Three small lamps, less than 1 mm tall and 3.8 mm apart in a row, sit on a control board behind the front wall of a handle, and their light has to reach the handle's surface. With the board's front face and the middle lamp as datum, the wall's inner face lies 6.5 mm and its outer face 8.1 mm ahead, with a 2.4 mm hole before each lamp; along the row, bosses that widen from 4.8 mm at the board to 5.0 mm at the wall stand 12 mm to one side and 9.6 mm to the other. The board is fitted last, from behind, and closes the space; 2,000 guides a year are needed, for indoor use at up to 40 °C.

All three lights go through one piece of clear polycarbonate, moulded in a polished tool, so there is one part to place and not three.

Each rod starts 1.3 mm above the board, clear of its lamp, and ends level with the handle's surface. It grows from 2.0 to 2.2 mm across, which leaves 0.1 mm all round in the wall's hole. A plate of 10 x 12 mm, 1.4 mm thick, joins the rods and lies against the wall. It ends 1.1 mm short of the nearer boss.

Two feet reach back from the plate to 0.3 mm from the board. Wall and board thus trap the guide, and it needs no screw or glue. That play also keeps the board from being strained if the parts come out a little long.

The joining plate can pass some light from one rod to the next. I accept that for a single part.

The part in CadQuery (millimetres):

```python
"""Lamp guide. z points ahead, to the wall; the board's front face lies at z = 15, and the middle lamp at x = 0, y = 85."""

import math
import cadquery as cq

DRAFT = 0.75
GRIP_FRONT = 23.3
GRIP_WALL = 1.8
PANEL_PLAY = 0.3
INSET_FRONT = GRIP_FRONT - 0.2
PANEL_LAMP_ZS = (81.2, 85, 88.8)
PANEL_FRONT = 15
SIDES = (-1, 1)


def tan(degrees):
    return math.tan(math.radians(degrees))


back, middle = GRIP_FRONT - GRIP_WALL, PANEL_LAMP_ZS[1]
guide = cq.Workplane("XY", origin=(0, middle, back - 1.4)).box(10, 12, 1.4, centered=(True, True, False))

pin = (
    cq.Workplane("XZ")
    .polyline([(0, PANEL_FRONT + 1.3), (1, PANEL_FRONT + 1.3), (1.1, back - 1), (1.1, INSET_FRONT), (0, INSET_FRONT)])
    .close()
    .revolve(360, (0, 0, 0), (0, 1, 0))
)
for z in PANEL_LAMP_ZS:
    guide = guide.union(pin.translate((0, z, 0)))

# feet over the board
height = back - 1.4 - (PANEL_FRONT + PANEL_PLAY)
more = height * tan(DRAFT)
feet = (
    cq.Workplane(cq.Plane(origin=(0, middle, back - 1.4), xDir=(1, 0, 0), normal=(0, 0, -1)))
    .pushPoints([(s * 4.2, 0) for s in SIDES])
    .rect(1.2 + 2 * more, 8 + 2 * more)
    .extrude(height, taper=DRAFT)
)
guide = guide.union(feet)

result = guide
```
